- Seals the cut end of a corrugated conduit in a smooth socket, to IP68, from -25 to +80 °C.
- Conduit: 21.2 mm outside, 16.2 inside, grooves 18.6 across, pitch 3.5, cut square in the middle of a groove.
- Datum: the socket's shoulder. The bore is 23.5 mm there and widens to 23.8 at 12.8 mm in front. A cone then opens it to 24.4 at 14 mm, and a side window begins at 14.2 mm; the seal must stay behind it.
- The shoulder reaches in to 16.2 mm on ribs over 210°.
- Fitted to the conduit by hand, then pushed in with it, below 100 N. It must come out again with the conduit.
- Delivered stuck in the socket's mouth, where the bore is 24.6 mm and free for about 7 mm. It must not fall out.
- 300,000 a year.

A ring squeezed against the bore needs a crest of the conduit behind it. From the cut, the first crest is half a pitch away. With a 1 mm end ring over the cut, that puts a ring at 11.25 mm of the 14 mm length, and another at 7.5 mm sits close to the next crest. Both are 24 mm across and are squeezed 18 and 13%. Their 30° leads ease them into the bore.

Two inner beads, 0.6 mm high, drop into grooves. The sleeve can swell less than 0.5 mm in the bore, so they should stay in the grooves and bring the cap out with the conduit.

Four thin nibs on the nose, 24.9 mm across, grip the 24.6 mm mouth for delivery.

The material is a soft TPE, injection moulded: split jaws form the rings, and the cap is stripped off its core, beads and all.

The part in CadQuery (millimetres):

```python
"""Sealing cap: along z from its open rim; the end at z = 14 meets the socket's shoulder."""

from math import radians, tan
import cadquery as cq

DRAFT = 0.6  # degrees
SLOPE = tan(radians(DRAFT))
CONDUIT_D, CONDUIT_BORE = 21.2, 16.2
GROOVE_PITCH = 3.5
SEAM = 0.1  # height of the parting line
CAP_L = 14
CAP_RIM_D, CAP_RIM_T, CAP_MOUTH_D = 24.1, 0.6, 22.2
CAP_SKIRT_D, CAP_NOSE_D = 23.3, 22.8
RINGS, RING_D, RING_PITCH, RING_W, RING_LAND = 3, 24, 2.5, 0.9, 0.3
RING_LEAD = 30  # degrees, to enter the sealing bore
CAP_END_T = 1  # the ring over the conduit's cut end
NOSE_RING_Z = CAP_L - CAP_END_T - GROOVE_PITCH / 2  # on the conduit's first crest
NIBS, NIB_D, NIB_T = 4, 24.9, 0.6  # soft fins on the nose that grip the mouth's bore
BEADS, BEAD_Z = 2, 6  # inner beads that drop into the conduit's grooves
BEAD_H = 0.6  # more than the sleeve can swell in the bore: the cap comes out with the conduit
CAP_PAD_D, CAP_PAD_H = 5, 0.4  # the gate's pad inside the rim


def cap_room():
    """The inside of the cap: a flared mouth, then a slight taper that grips the crests."""
    r, floor = CONDUIT_D / 2, CAP_L - CAP_END_T
    profile = (
        cq.Sketch()
        .polygon([(0, 0), (CAP_MOUTH_D / 2, 0), (r, BEAD_Z), (r - (floor - BEAD_Z) * SLOPE, floor),
                  (CONDUIT_BORE / 2, floor), (CONDUIT_BORE / 2, CAP_L), (0, CAP_L), (0, 0)])
        .push([(r, BEAD_Z + i * GROOVE_PITCH) for i in range(BEADS)])
        .circle(BEAD_H, mode="s")
    )
    pad = (
        cq.Workplane("XY")
        .center(CAP_PAD_H - (CAP_MOUTH_D + CAP_PAD_D) / 2, 0)
        .circle(CAP_PAD_D / 2)
        .extrude(BEAD_Z, taper=-DRAFT)
    )
    return cq.Workplane("XZ").placeSketch(profile).revolve(360, (0, 0, 0), (0, 1, 0)).cut(pad)


skirt, nose, ring, step = CAP_SKIRT_D / 2, CAP_NOSE_D / 2, RING_D / 2, 2 * RING_PITCH
rim, lead = CAP_RIM_D / 2, 1 / tan(radians(RING_LEAD))
profile = (
    cq.Sketch()
    .polygon([(0, 0), (rim, 0), (rim, CAP_RIM_T), (skirt, CAP_RIM_T + (rim - skirt) * lead), (skirt, step),
              (nose, step), (nose, CAP_L), (0, CAP_L), (0, 0)])
    # Sealing rings; the conduit's crests back the two on the nose
    .push([(0, (i + 1) * RING_PITCH) for i in range(RINGS)] + [(0, NOSE_RING_Z)])
    .polygon([(nose, -RING_W / 2), (ring, -RING_LAND / 2), (ring, RING_LAND / 2),
              (nose, RING_LAND / 2 + (ring - nose) * lead), (nose, -RING_W / 2)])
    .clean()
)
cap = cq.Workplane("XZ").placeSketch(profile).revolve(360, (0, 0, 0), (0, 1, 0))

# Seam along the skirt, lower than the rings
seam = cq.Workplane("XY").rarray(CAP_SKIRT_D, 1, 2, 1).polygon(4, 2 * SEAM).extrude(step)

# Nibs
nibs = (
    cq.Workplane("XY", origin=(0, 0, CAP_L))
    .polarArray(nose, 180 / NIBS, 360, NIBS)
    .slot2D(NIB_D - CAP_NOSE_D, NIB_T)
    .extrude(-CAP_END_T)
)

result = cap.union(seam).union(nibs).cut(cap_room())
```
